- Holds a drone's battery socket level on a sloping deck, so that the battery's plug comes straight down on it.
- Datum: centre of the socket's underside, x rearward, z up.
- Socket: foot 30 × 84 mm, with 2.9 mm tapping screws at (10, 12) and (−10, −12). Two 11 mm leads with lugs 15 mm wide leave it downward at y ±30, and a 3 mm data lead with a plug of 8 × 7 mm at (2, 22).
- Deck: 14.7 mm below the datum, rising 10.5° to the rear. It is a 2 mm sheet with clearance holes at x 1.7, y ±60, over M4 threads in the member beneath, and has lined lead holes at y ±30.
- Until its contacts slide home, the battery's 142 N may stand on the socket.
- The socket carries 540 A for seconds.
- Splash water. A worn socket must come out upward with its lugs on.
- 1,000 a year.

A level seat on a 10.5° slope is a wedge, here about 18 mm high in front and 11 mm behind. Milled from solid it would be mostly chips. As a moulding it is a hollow box with walls and roof of 2.5 mm.

The box is 36 × 92 mm at its foot, a little more than the socket, so its walls stand close round the socket's edges and take the 142 N down to the deck. The grade is flame-retardant nylon with glass, because contacts that carry 540 A can heat up when they wear.

Two 21 mm holes in the roof let the 15 mm lugs through, and one of them the data lead's plug too, so the socket can be changed without cutting its leads. Two posts reach from the roof to the deck and give the socket's screws 9.5 mm of depth.

Ears 4 mm thick lie flat on the deck at both ends. Their holes are drilled afterwards, square to the slope, since the mould opens square to the socket.

The part in FreeCAD (millimetres):

```python
"""Socket carrier."""

import math

import FreeCAD as App
import Part
from FreeCAD import Vector

FRAME_Z, PITCH = 460, 10.5  # the beams rise toward the rear
BEAM_H = 55
SHEET = 2  # decks and floors
DECK_Z = BEAM_H / 2 + SHEET
DECK_PASS_X, DECK_PASS_Y = 294, 30  # leads go down into the cross member
PACK_AT = (188, 0, 285)
PLUG_X = 94
PLUG = (30, 84)
PLUG_Z = (272, 286, 308)
CARRIER_SCREW_Y = 60
SIDES = (-1, 1)
FRAME = App.Placement(Vector(0, 0, FRAME_Z), App.Rotation(Vector(0, 1, 0), -PITCH))
PACK = App.Placement(Vector(*PACK_AT), App.Rotation())
CARRIER = PACK * App.Placement(Vector(PLUG_X, 0, PLUG_Z[0]), App.Rotation())


def centred(length, width, r, z, inset=0):
    x, y = length / 2 - r, width / 2 - r
    arcs = []
    for i, (cx, cy) in enumerate([(x, y), (-x, y), (-x, -y), (x, -y)]):
        circle = Part.Circle(Vector(cx, cy, z), Vector(0, 0, 1), r - inset)
        arcs.append(Part.ArcOfCircle(circle, i * math.pi / 2, (i + 1) * math.pi / 2))
    edges = []
    for arc, following in zip(arcs, arcs[1:] + arcs[:1]):
        edges.append(arc.toShape())
        edges.append(Part.LineSegment(arc.EndPoint, following.StartPoint).toShape())
    return Part.Wire(edges)


def pad(length, width, r, z0, z1, draft):
    """Extrudes from z0 to z1, narrowing by the draft on the way."""
    inset = abs(z1 - z0) * math.tan(math.radians(draft))
    return Part.makeLoft([centred(length, width, r, z0), centred(length, width, r, z1, inset)], True, True)


def pins(d, centres, z0, z1, draft):
    """Round pins from z0 down to z1, narrowing by the draft on the way."""
    depth = z0 - z1
    end = d / 2 - depth * math.tan(math.radians(draft))
    return [Part.makeCone(d / 2, end, depth, Vector(x, y, z0), Vector(0, 0, -1)) for x, y in centres]


CARRIER_BASE = CARRIER.inverse() * FRAME * App.Placement(Vector(DECK_PASS_X, 0, DECK_Z), App.Rotation())  # the top of the rear deck
CARRIER_EAR, CARRIER_PASS_D = 4, 21
CARRIER_HOLES = [
    Part.makeCylinder(4.5 / 2, CARRIER_EAR + 2, Vector(0, j * CARRIER_SCREW_Y, -1)).transformed(CARRIER_BASE.toMatrix())
    for j in SIDES
]
SOCKET_FEET = [(i * 10, i * 12) for i in (-1, 1)]


def above_deck(height):
    return Part.makeBox(200, 200, height, Vector(-100, -100, 0)).transformed(CARRIER_BASE.toMatrix())


def socket_carrier_moulding():
    """A wedge that sets the battery's socket level on the sloping deck."""
    carrier = pad(PLUG[0] + 8, 2 * CARRIER_SCREW_Y + 14, 6, -22, 0, 1)
    carrier = carrier.common(above_deck(CARRIER_EAR))
    carrier = carrier.fuse(pad(PLUG[0] + 6, PLUG[1] + 8, 4, -22, 0, 1))
    carrier = carrier.cut(pad(PLUG[0] + 1, PLUG[1] + 3, 2, -22, -2.5, 1))
    carrier = carrier.fuse(pins(6.5, SOCKET_FEET, -1, -22, 0.6)).removeSplitter()
    carrier = carrier.common(above_deck(100))
    carrier = carrier.cut(pins(2.4, SOCKET_FEET, 0, -9.5, 0.5))
    passes = [Part.makeCylinder(CARRIER_PASS_D / 2, 2.5, Vector(0, j * DECK_PASS_Y, -2.5)) for j in SIDES]
    return carrier.cut(passes)


result = socket_carrier_moulding().cut(CARRIER_HOLES).removeSplitter()
Part.show(result)
```
